- Closes the open front of the block that surrounds a laser head's lens; removable for access.
- Datum: on the block's front face, x = 0 at the lens axis, z = 0 at the underside.
- Block: x = -49 to 37, z = 0 to 40. A slot through its full height opens at the front from x = -25 to 25.
- Four M3 threads, 8.5 mm deep, at x = -43 and 31, z = 16 and 32. M3 × 12 socket screws.
- The lens barrel stays 11.5 mm behind the front face.
- Knocks from the workpiece, hot dust and stray laser light.
- Up to 2,000 a year; only some arms get a laser head.

A plain plate does the job: 86 × 40 mm, flush with the block, and 8 mm thick. It also ties together the block's two arms, which the slot leaves free at the front.

The thickness follows from the screws. Heads sunk 3.5 mm lie below the surface and can't catch on the workpiece. The 4.5 mm left under them lets an M3 × 12 reach 7.5 mm into the block, inside its 8.5 mm of thread.

Aluminium 6061-T6 stands hot dust and stray light that would mark or burn a plastic cover. A bent sheet would be lighter, but couldn't take sunk heads or stiffen the slot. The plate is sawn from flat bar, drilled and counterbored from one side and anodised, with no tooling to pay for on an uncertain number.

The part in CadQuery (millimetres):

```python
"""Shelf front. The shelf is the block: here its front face lies at y = -98 and its underside at z = 35, and the lens axis is at x = 1."""

import cadquery as cq

CLEARANCE = {2: 2.4, 2.5: 2.9, 3: 3.4, 4: 4.5, 5: 5.5, 6: 6.6, 8: 9}
COUNTERBORE = {3: 6, 4: 8, 5: 9, 6: 11, 8: 15}
BRACKET_T = 12
SHELF_X, SHELF_Y, SHELF_Z = (-48, 38), (-98, -BRACKET_T), (35, 75)
FRONT_T = 8
FRONT_SCREWS = [(x, z) for x in (-42, 32) for z in (51, 67)]
FRONT_SINK = 3.5

result = (
    cq.Workplane("XY", origin=(SHELF_X[0], SHELF_Y[0] - FRONT_T, SHELF_Z[0]))
    .box(SHELF_X[1] - SHELF_X[0], FRONT_T, SHELF_Z[1] - SHELF_Z[0], centered=False)
    # front screws
    .copyWorkplane(cq.Workplane("XZ", origin=(0, SHELF_Y[0] - FRONT_T, 0)))
    .pushPoints(FRONT_SCREWS)
    .cboreHole(CLEARANCE[3], COUNTERBORE[3], FRONT_SINK)
)
```
